This strip closes the back of a survey drone's swept wing ahead of the elevon and supports both thin skins there; each aircraft has two, so 400 are needed a year. It runs from a rib face 454 mm from the centreline (y = 694 behind the nose) to another at 992.5 (y = 862), between skins 14.7 mm apart at the inner end and 8.6 at the outer, and ribs at 620 and 810 butt on its front. Three hinges at 520, 715 and 945 have leaves 16 wide, 15 long and 0.6 thick that pass over it just under the upper skin, and the finished elevon slides in with them from straight behind; the middle hinge puts about 6 N on it, up or down.

Sliding the hinges in is what shapes the top edge. The spar is swept by 17.3°, but the leaves come from straight behind, so a 15 mm leaf drifts 15 x sin 17.3° = 4.5 mm along the spar on its way. Each notch is therefore 16 + 1 + 4.5 = 21.5 mm wide. It is only as deep as the leaf and its glue line need.

The load is small. With 6 N in the middle of the 199 mm between two ribs, the moment is 6 x 199 / 4 = 300 N mm. At the middle notch the strip is still about 10.5 mm high. In 3 mm plywood that gives about 55 mm³ and 5.4 MPa.

So it is 3 mm birch plywood, laser-cut in one piece about 563 mm long. Its height follows the skins from about 14 down to 8 mm, less a glue line on each edge. It has no lightening holes, since it also closes the wing.

CAD program (build123d, mm):

```python
"""Rear spar, drawn flat: x runs along it from the wing seam, 200 from the centreline, y is the height above the floor, and z points forward."""

import math
from functools import cache
from build123d import *

UP, DOWN = 1, -1
WALL = 0.6
BOND = 0.12  # glue line between a skin and what lies on it
TOUCH = 0.03  # glue line where a square-cut edge meets a sloping face
SEAM = 0.06  # half the glue line between an upper and a lower skin
ROOT = 200  # wing seam
TIP = 1010  # winglet seam
CHORD_STEPS = (0, 0, 0.08, 0.24, 0.44, 0.64, 0.84, 1, 1)
BODY_ROWS = (
    (0, 2, 985, 152, 145, (26, 72, 99, 94, 62, 40, 23), (9, 48, 66, 68, 50, 33, 28)),
    (18, 2, 980, 152, 145, (23, 70, 98, 93, 62, 39, 22), (9, 47, 66, 68, 50, 33, 25)),
    (33, 5, 915, 157, 145, (18, 63, 92, 92, 64, 39, 20), (9, 46, 67, 69, 53, 35, 20)),
    (57, 21, 848, 164, 144, (14, 54, 82, 87, 65, 41, 16), (9, 46, 66, 70, 56, 38, 14)),
    (87, 58, 784, 171, 143, (11, 48, 69, 78, 58, 39, 7), (8, 46, 59, 66, 52, 36, 7)),
    (121, 116, 733, 176, 142, (10, 41, 54, 64, 44, 32, 2), (7, 42, 44, 53, 39, 29, 2)),
    (155, 180, 704, 178, 141, (10, 31, 38, 42, 29, 18, 0.5), (7, 28, 28, 33, 24, 16, 0.5)),
    (181, 219, 697, 179, 141, (10, 26, 35, 31, 21, 12, 0.3), (6, 19, 25, 24, 18, 9, 0.3)),
    (ROOT, 231, 702, 179, 142, (10, 27, 32, 27, 17, 7, 0.3), (5, 18, 25, 23, 17, 8, 0.3)),
)
TIP_ROW = (TIP, 666, 913, 190, 179, (5, 13, 15, 12, 8, 3, 0.3), (3, 9, 12, 11, 8, 4, 0.3))
PLY, THICK_PLY, PLAY = 3, 4, 0.2
TIP_RIB = 994
REAR_SPAR = 0.815
ELEVON_IN = 478
ELEVON_OUT = 984
HINGE_LINE = 0.83
FLAP_KNUCKLE = 2.6
FLAP_LEAF = 0.6
FLAP_HINGE = (15, 16)
FLAP_HINGE_XS = (520, 715, 945)
BOOM_X = 428
SADDLE_HALF = 22
BOOM_RIBS = (BOOM_X - SADDLE_HALF - THICK_PLY / 2, BOOM_X + SADDLE_HALF + THICK_PLY / 2)


def blend(values, t):
    """A clamped cubic B-spline over these control values, at t from 0 to 1."""
    spans = len(values) - 3
    knot = lambda k: min(max(k - 3, 0), spans) / spans
    first = min(max(int(t * spans), 0), spans - 1)
    d = list(values[first:first + 4])
    for level in (1, 2, 3):
        for j in range(3, level - 1, -1):
            a, b = knot(first + j), knot(first + j + 4 - level)
            d[j] = d[j - 1] + (d[j] - d[j - 1]) * (t - a) / (b - a)
    return d[3]


def solve(rising, goal, low=0.0, high=1.0):
    """Where a rising function reaches its goal."""
    for _ in range(14):
        middle = (low + high) / 2
        low, high = (middle, high) if rising(middle) < goal else (low, middle)
    a, b = rising(low), rising(high)
    return low + (high - low) * min(max((goal - a) / (b - a), 0), 1)


@cache
def station(x):
    """The row of the cage at x, as one flat list without x: blended in the body, straight in the wing."""
    rows = [(*r[:5], *r[5], *r[6]) for r in (*BODY_ROWS, TIP_ROW)]
    if abs(x) >= ROOT:
        return [a + (b - a) * (abs(x) - ROOT) / (TIP - ROOT) for a, b in zip(*rows[-2:])][1:]
    columns = list(zip(*[(-r[0], *r[1:]) for r in rows[-2:0:-1]], *rows[:-1]))
    t = solve(lambda t: blend(columns[0], t), abs(x))
    return [blend(column, t) for column in columns[1:]]


def chord_y(x, share):
    front, back = station(x)[:2]
    return front + (back - front) * share


def along(share):
    """The section's parameter at a share of the chord."""
    return solve(lambda v: blend(CHORD_STEPS, v), share)


def rise(x, v, side):
    return blend((0, *(station(x)[4:11] if side == UP else station(x)[11:]), 0), v) + SEAM


def inner(x, v, side):
    share, row = blend(CHORD_STEPS, v), station(x)
    return Vector(x, chord_y(x, share), row[2] + (row[3] - row[2]) * share + side * rise(x, v, side))


def normal(x, v, side):
    spanwise = inner(x + 0.05, v, side) - inner(x - 0.05, v, side)
    return spanwise.cross(inner(x, v + 1e-4, side) - inner(x, v - 1e-4, side)).normalized() * side


def skin(x, v, side, out=0.0):
    """A point of the upper or lower skin, so far outside its inner surface."""
    return inner(x, v, side) + normal(x, v, side) * out


@cache
def over(x, y, side, out):
    """Station and parameter of the skin's point that lies over or under x, y."""
    at_x, at_y = x, y
    for _ in range(4):
        front, back = station(at_x)[:2]
        found = at_x, along((at_y - front) / (back - front))
        point = skin(*found, side, out)
        at_x, at_y = at_x + x - point.X, at_y + y - point.Y
    return found


def height(x, y, side, out=WALL):
    return skin(*over(x, y, side, out), side, out).Z


def spar_plane(share):
    """Upright along a line of equal chord share, from the wing seam."""
    way = Vector(TIP - ROOT, chord_y(TIP, share) - chord_y(ROOT, share)).normalized()
    return Plane((ROOT, chord_y(ROOT, share), 0), x_dir=way, z_dir=(way.Y, -way.X, 0))


def spar_run(share, x):
    return (x - ROOT) / spar_plane(share).x_dir.X


def hinge_point(x):
    a, b = (skin(at, along(HINGE_LINE), UP, -BOND - FLAP_KNUCKLE / 2) for at in (ELEVON_IN, ELEVON_OUT))
    return a + (b - a) * ((x - a.X) / (b.X - a.X))


HINGE_WAY = (hinge_point(TIP) - hinge_point(ROOT)).normalized()


def flap_hinge_plane(x):
    n = normal(x, along(HINGE_LINE), UP)
    return Plane(hinge_point(x), x_dir=n.cross(HINGE_WAY), z_dir=HINGE_WAY)


@cache
def web(origin, way, start, end, thick, count=22, room=BOND):
    """The outline of an upright plate that fills the room between the skins; its x runs from origin along way in plan, its y is z."""
    runs = [start + (end - start) * (0.3 * k / count + 0.35 * (1 - math.cos(math.pi * k / count))) for k in range(count + 1)]
    faces = lambda u: [(origin[0] + way[0] * u - way[1] * k * thick / 2, origin[1] + way[1] * u + way[0] * k * thick / 2) for k in (-1, 1)]
    top, bottom = ([(u, side * min(side * height(*at, side, -room) for at in faces(u))) for u in runs] for side in (UP, DOWN))
    with BuildSketch() as outline:
        with BuildLine():
            Spline(*top)
            Line(top[-1], bottom[-1])
            Spline(*bottom[::-1])
            Line(bottom[0], top[0])
        make_face()
    return outline.sketch


def skew(share, thick):
    """How far a spanwise plate's end stands off the rib that it meets."""
    return thick / 2 * spar_plane(share).x_dir.Y + PLAY / 2


def spar_web(share, x0, x1, thick, room=BOND):
    plane, off = spar_plane(share), skew(share, thick)
    return web((ROOT, plane.origin.Y), (plane.x_dir.X, plane.x_dir.Y), spar_run(share, x0 + off), spar_run(share, x1 - off), thick, 8, room)


def under_leaf(share, x, ahead):
    """In a spar's plane, the glue line under the leaf of the hinge at x, so far ahead of the spar's middle."""
    hinge, spar = flap_hinge_plane(x), spar_plane(share)
    a, b = (spar.to_local_coords(hinge.from_local_coords((u, FLAP_KNUCKLE / 2 - FLAP_LEAF - 2 * TOUCH))) for u in (0, 1))
    at = a + (b - a) * ((ahead - a.Z) / (b.Z - a.Z))
    return Location((at.X, at.Y), math.degrees(math.asin(HINGE_WAY.Z)))


def leaf_notches(share, spare):
    """The seats of the hinges' leaves in a spar's top edge; spare lets them slide in from behind."""
    with BuildSketch() as notches:
        with Locations(*[under_leaf(share, x, -PLY / 2) * Pos(spare / 2, 2) for x in FLAP_HINGE_XS]):
            Rectangle(FLAP_HINGE[1] + 1 + spare, 4)
    return notches.sketch


with BuildPart() as spar:
    with BuildSketch():
        add(spar_web(REAR_SPAR, BOOM_RIBS[1] + THICK_PLY / 2, TIP_RIB - PLY / 2, PLY))
        add(leaf_notches(REAR_SPAR, 4.5), mode=Mode.SUBTRACT)
    extrude(amount=PLY / 2, both=True)

result = spar.part
```
